This part connects two folding propeller blades to a drone's motor. The motor's flat top has a 12 mm centring boss, 4 mm high, and four M4 threads on a 23 mm square about the axis.

The blades pivot 36 mm either side of the axis. Each turns on a steel bush of 12 mm outside diameter, with an M6 bolt down its middle from a bar above. The blade's eye is 34 mm across and runs on a 26 mm washer, 1.5 mm thick, that lies on this part. At 4,300 rpm each blade pulls outward with 3.4 kN, of which about 1.8 kN comes into this part and the rest into the bar. Thrust is 220 N and torque 8.5 N m. It works in pesticide mist; 2,000 a year.

The outward pull should not reach the M6 bolt as shear, so each bush sits in a 12 mm seat, 2 mm deep. With the bush's bevel allowed for, 1.8 kN over 12 x 1.7 mm is about 88 MPa of bearing, which 6061-T6 carries easily and a plastic hub would not.

Below the seat, 9 mm remains for the M6 thread, one and a half diameters. This sets the thickness at 11 mm. Tension is minor: through a pivot hole about 220 mm² is left, or 8 MPa.

In plan it is 40 mm wide round the motor's screws and tapers to 13 mm radius ends that just carry the washers, 98 mm overall. The nearest screw head stays 6.6 mm from a blade's eye. A 12 mm bore centres the hub on the motor. Outline, seats and holes are milled from flat bar in one set-up, so the pivots stay true to the bore.

CAD program (CadQuery, mm):

```python
"""Propeller hub."""

import math
import cadquery as cq

CLEAR = {3: 3.4, 4: 4.5, 5: 5.5, 6: 6.6}  # ISO 273 clearance holes
SHAFT_D = 12
HUB_T, HUB_R, HUB_END_R, HUB_SCREW, BLADE_PIVOT = 11, 20, 13, 11.5, 36
BUSH_D = 12
BUSH_SEAT = 2


def sin(degrees):
    return math.sin(math.radians(degrees))


def cos(degrees):
    return math.cos(math.radians(degrees))


HUB_SCREWS = [(x, y) for x in (-HUB_SCREW, HUB_SCREW) for y in (-HUB_SCREW, HUB_SCREW)]
BLADE_PIVOTS = [(BLADE_PIVOT, 0), (-BLADE_PIVOT, 0)]


def rim(x, r, angle):
    """The point at an angle on the circle of radius r about (x, 0)."""
    return (x + r * cos(angle), r * sin(angle))


def hub_outline():
    lean = math.degrees(math.asin((HUB_R - HUB_END_R) / (BLADE_PIVOT - HUB_SCREW)))
    outline = cq.Workplane("XY").moveTo(-HUB_SCREW, -HUB_R)
    for side, turn in ((1, 0), (-1, 180)):
        screw, pivot = side * HUB_SCREW, side * BLADE_PIVOT
        outline = (
            outline
            .lineTo(*rim(screw, HUB_R, turn - 90))
            .threePointArc(rim(screw, HUB_R, turn - 90 + lean / 2), rim(screw, HUB_R, turn - 90 + lean))
            .lineTo(*rim(pivot, HUB_END_R, turn - 90 + lean))
            .threePointArc(rim(pivot, HUB_END_R, turn), rim(pivot, HUB_END_R, turn + 90 - lean))
            .lineTo(*rim(screw, HUB_R, turn + 90 - lean))
            .threePointArc(rim(screw, HUB_R, turn + 90 - lean / 2), rim(screw, HUB_R, turn + 90))
        )
    return outline.close()


hub = (
    hub_outline()
    .extrude(HUB_T)
    .faces(">Z")
    .workplane(origin=(0, 0, HUB_T))
    .hole(SHAFT_D)
    .pushPoints(HUB_SCREWS)
    .hole(CLEAR[4])
    .pushPoints(BLADE_PIVOTS)
    .cboreHole(6, BUSH_D, BUSH_SEAT)
)

result = hub
```
